Two of these ribs, 340 mm to each side of the centreline, carry the nose loads of an unmanned aircraft from a cross frame back to the front spar, so six are needed a year. Measured from the nose tip, the frame's rear face lies at y 1384.5 and the spar's front face at y 1635.5; the skins are about 415 mm apart, the upper edge has to leave room for a 1 mm hatch support under the 0.5 mm skin, and cable looms cross the rib's plane near y 1510, between the chord plane and 40 mm above it. A hard landing puts 600 N of shear on each rib and 210 N m at the spar, and everything that it meets is bonded to it.

A deep rib with little load suits plywood: it is light, bonds well along its edges and is laser-cut without tools. This one is 6 mm thick.

One window, from y 1430 to 1590, lets the looms through and saves mass. It leaves about 36 mm of wood under each skin and at least 45 mm upright at each end, and its corners have a 35 mm radius. The bars above and below it share the shear: 300 N × 80 mm over a 6 × 36 mm section gives 19 MPa, and the 210 N m adds about 3 MPa. Birch plywood carries that.

The top edge lies 1.7 mm below the outer surface, which leaves room for skin, hatch support and glue.

The model, in CadQuery:

```python
"""Forward rib A."""

import math
import cadquery as cq

ROOT_X, TIP_X = 1480, 3360  # wing root seam, winglet seam
KINK_X = 1144  # 0.32 of the half span
BODY_FRONT = [(0, 0), (55, 19), (115, 78), (190, 190), (335, 450), (573, 900), (845, 1400), (KINK_X, 1795), (ROOT_X, 2100)]  # x, leading edge
BODY_BACK = [(0, 3260), (300, 3240), (560, 3130), (770, 2970), (900, 2885), (1030, 2850), (1200, 2885), (ROOT_X, 3030)]  # x, trailing edge
BODY_TOP = [(0, 288), (150, 272), (380, 218), (700, 135), (950, 92), (1200, 75), (ROOT_X, 68)]  # x, crown above the chord
BODY_BELLY = [(0, 225), (380, 190), (700, 118), (950, 74), (1200, 58), (ROOT_X, 52)]  # x, belly below the chord
WING_TIP = (3455, 4015, 39, 29)  # leading edge, trailing edge, crown, belly
ROOT_WASHOUT = 16  # trailing edge above leading edge
BODY_SKIN = 0.5
RIM_SHEET = 1.0
BOND = 0.12  # epoxy line
BODY_EDGE = BODY_SKIN + BOND / 2  # half a trailing edge: the skins meet there, behind a bead of thickened epoxy
RIM_DEPTH = BODY_SKIN + 0.07
NOSE_SEAM_Y = 1380
PLY, THICK_PLY = 6, 9
UNDER_RIM = RIM_DEPTH + RIM_SHEET + BOND
ON_SKIN = BODY_SKIN + 0.01  # square-cut edges meet the skin with one corner, in a fillet of epoxy
SPAR_CHORD = 0.33
BODY_SPAR_T = 1.5
SPAR_STEP = 12  # the backs of the clevises stand so far outside the wing's spar webs
DOUBLER_T = 2.5
LINING = DOUBLER_T + BOND
WALL_X = 340
RIB_WINDOW, WINDOW_MARGIN = (1430, 1590), 38


def spline(rows, first, last):
    """A smooth function through (x, value) rows, with the given end slopes."""
    xs, ys = zip(*rows)
    steps = [b - a for a, b in zip(xs, xs[1:])]
    rates = [(b - a) / h for a, b, h in zip(ys, ys[1:], steps)]
    slopes = [first, *rates[1:], last]
    for _ in range(40):
        for k in range(1, len(xs) - 1):
            slopes[k] = (steps[k] * (3 * rates[k - 1] - slopes[k - 1]) + steps[k - 1] * (3 * rates[k] - slopes[k + 1])) / (2 * (steps[k - 1] + steps[k]))

    def value(x):
        k = min(max(sum(start <= x for start in xs) - 1, 0), len(steps) - 1)
        t = min(max((x - xs[k]) / steps[k], 0), 1)
        inside = (1 + 2 * t) * (1 - t) ** 2 * ys[k] + t * t * (3 - 2 * t) * ys[k + 1] + t * (1 - t) * steps[k] * ((1 - t) * slopes[k] - t * slopes[k + 1])
        return inside + min(x - xs[0], 0) * slopes[0] + max(x - xs[-1], 0) * slopes[-1]

    return value


def mix(a, b, t):
    return a + (b - a) * t


def ease(t):
    t = min(max(t, 0), 1)
    return t**3 * (10 - 15 * t + 6 * t * t)


def spaced(a, b, count):
    return [mix(a, b, k / (count - 1)) for k in range(count)]


def aerofoil(u, crown, belly):
    """Height over the chord at u * u of it: NACA thickness on a reflexed camber line."""
    s = u * u
    thick = 2.969 * abs(u) - 1.26 * s - 3.516 * s**2 + 2.843 * s**3 - 1.036 * s**4
    camber = 7.8 * s * (1 - s) * (0.85 - s)
    return math.copysign(1, u) * (thick * (crown + belly) / 2 + BODY_EDGE * s * s) + camber * (crown - belly) / 2


WING_ROOT = (BODY_FRONT[-1][1], BODY_BACK[-1][1], BODY_TOP[-1][1], BODY_BELLY[-1][1])
WING_SPAN = TIP_X - ROOT_X
WING_RATES = [(b - a) / WING_SPAN for a, b in zip(WING_ROOT, WING_TIP)]
BODY_LINES = [spline(rows, 0, rate) for rows, rate in zip((BODY_FRONT, BODY_BACK, BODY_TOP, BODY_BELLY), WING_RATES)]


def body(x, u):
    """A point of the body's surface, its z from the chord plane."""
    front, back, crown, belly = (line(x) for line in BODY_LINES)
    washout = ROOT_WASHOUT * ease((x - 700) / 900) / ease((ROOT_X - 700) / 900)
    return cq.Vector(x, mix(front, back, u * u), washout * u * u + aerofoil(u, crown, belly))


def outward(x, u):
    span = body(x + 0.01, u) - body(x - 0.01, u)
    return span.cross(body(x, u + 1e-7) - body(x, u - 1e-7)).normalized()


def under(x, u, depth, thick):
    """The point of the rib's section which lies so deep under the surface; deeper by what the plate's edge needs."""
    point, normal = body(x, u), outward(x, u)
    sunk = (depth + abs(normal.x) * thick / 2) / (normal.y**2 + normal.z**2)
    return point.y - normal.y * sunk, point.z - normal.z * sunk


def skin_z(x, y, side, depth):
    """Height of the upper (1) or lower (-1) surface of the body, so deep inside."""
    front, back = body(x, 0).y, body(x, 1).y
    u = side * math.sqrt((y - front) / (back - front))
    return body(x, u).z - depth / outward(x, u).z


def section(x, thick, depth, top, tail):
    """Points along the aerofoil in a rib's plane, so deep under the lower skin and the top one."""
    return [under(x, u, mix(depth, top, ease(0.5 + 3 * u)), thick) for u in spaced(-tail, tail, 61)]


def cutout(x, y0, y1, margin):
    """Corners of a window that leaves a margin under each skin."""
    corners = []
    for face, ends in ((-1, (y0, y1)), (1, (y1, y0))):
        run = [(y, skin_z(x, y, face, margin)) for y in spaced(*ends, int(abs(y1 - y0) / 25) + 4)]
        sag = max(face * (mix(run[0][1], run[-1][1], k / (len(run) - 1)) - z) for k, (_, z) in enumerate(run))
        corners += [(y, z - face * sag) for y, z in (run[0], run[-1])]
    return corners


x, thick = WALL_X, PLY

# the rib stands between the nose seam's frame and the slanting front spar
front = NOSE_SEAM_Y + THICK_PLY / 2 + BOND
spar_root, spar_tip = (mix(ends[0], ends[1], SPAR_CHORD) for ends in (WING_ROOT, WING_TIP))
spar_slope = (spar_tip - spar_root) / WING_SPAN
spar_gap = SPAR_STEP + LINING + BODY_SPAR_T + BOND
rear = spar_root + spar_slope * (x - thick / 2 - ROOT_X) - spar_gap * math.hypot(1, spar_slope)

bay = cq.Workplane("XY", origin=((front + rear) / 2, 0, 0)).box(rear - front, 1000, 2 * thick)

window = (
    cq.Workplane("XY", origin=(0, 0, -thick))
    .polyline(cutout(x, *RIB_WINDOW, WINDOW_MARGIN))
    .close()
    .extrude(2 * thick)
    .edges("|Z")
    .fillet(35)
)

result = (
    cq.Workplane("XY", origin=(0, 0, -thick / 2))
    .spline(section(x, thick, ON_SKIN, UNDER_RIM, 0.965))
    .close()
    .extrude(thick)
    .intersect(bay)
    .cut(window)
)
```
